Two folding propeller blades must be carried on a motor whose flat boss is 41 mm across, with four M4 threads on a 22 mm square and a shaft head 15 mm across and 3 mm high in the middle. Each blade has an eye 32 mm across and 15 mm thick, with a 1 mm washer on each face and a neck that narrows evenly from 32 mm wide at the bolt's axis to 29.4 mm at 20 mm from it, and turns on an 8 mm shoulder bolt 38 mm from the shaft, whose shoulder ends 1 mm above the boss; a flat 4 mm cap plate with the same bolt holes closes the top. At 4,200 rpm each blade pulls outward with 3.65 kN, parked blades fold up to 110 degrees either way and must stop there, and the yearly need is 3,000.

A bolt held at one end only would bend under 3.65 kN. Here each shoulder bolt stands in two plates, this part's 4 mm base and the cap, so each takes 1,825 N. The shoulder stands 3 mm deep in the base, which makes 76 MPa on the hole's wall (8 x 3 mm) and 21 MPa across the 88 mm² beside it.

A block in the middle rises to 21 mm: the base, the 15 mm eye and two washers. It sets the cap's distance, so the holder screws can be tightened fully without pinching the blades. Its radius of 20.5 mm leaves 1.5 mm to the eyes, and a folding blade's neck stops against it.

The part is milled from 7075-T6 flat bar. All holes and both washer faces are cut in the first set-up, so the two pivots match. The 15 mm centre hole fits over the shaft's head and centres the propeller.

CAD program (FreeCAD, mm):

```python
"""Blade holder. The block between the blades keeps the cap's distance and stops the folding blades; each bolt's shoulder stands in both plates."""

import math

import FreeCAD as App
import Part
from FreeCAD import Vector

M4_CLEAR = 4.5
PIVOT_D = 8
SHAFT_HEAD_D = 15
PROP_BOLT = 11  # half the side of the square of four M4
BLADE_PIVOT_R = 38
ROOT_T = 15
FRICTION_WASHER = (8.4, 16, 1)
HOLDER_T, HOLDER_W, HOLDER_BLOCK_D = 4, 30, 41
HOLDER_H = HOLDER_T + ROOT_T + 2 * FRICTION_WASHER[2]


def square(half_side):
    return [(x, y) for x in (-half_side, half_side) for y in (-half_side, half_side)]


def holder_plan(corner_x, end_x):
    """Two straight sides HOLDER_W apart, closed by an arc at each end."""
    y = HOLDER_W / 2
    a, b = Vector(-corner_x, -y, 0), Vector(corner_x, -y, 0)
    c, d = Vector(corner_x, y, 0), Vector(-corner_x, y, 0)
    edges = [
        Part.LineSegment(a, b).toShape(),
        Part.Arc(b, Vector(end_x, 0, 0), c).toShape(),
        Part.LineSegment(c, d).toShape(),
        Part.Arc(d, Vector(-end_x, 0, 0), a).toShape(),
    ]
    return Part.Face(Part.Wire(edges))


def hole(x, y, diameter):
    return Part.makeCylinder(diameter / 2, HOLDER_H + 2, Vector(x, y, -1))


plate = holder_plan(BLADE_PIVOT_R, BLADE_PIVOT_R + HOLDER_W / 2).extrude(Vector(0, 0, HOLDER_T))

block_r = HOLDER_BLOCK_D / 2
block_corner_x = math.sqrt(block_r**2 - (HOLDER_W / 2) ** 2)
block = holder_plan(block_corner_x, block_r).extrude(Vector(0, 0, HOLDER_H))

holder = plate.fuse(block).removeSplitter()

holes = [hole(0, 0, SHAFT_HEAD_D)]
holes += [hole(x, 0, PIVOT_D) for x in (-BLADE_PIVOT_R, BLADE_PIVOT_R)]
holes += [hole(x, y, M4_CLEAR) for x, y in square(PROP_BOLT)]
holder = holder.cut(holes)

result = holder
Part.show(result)
```
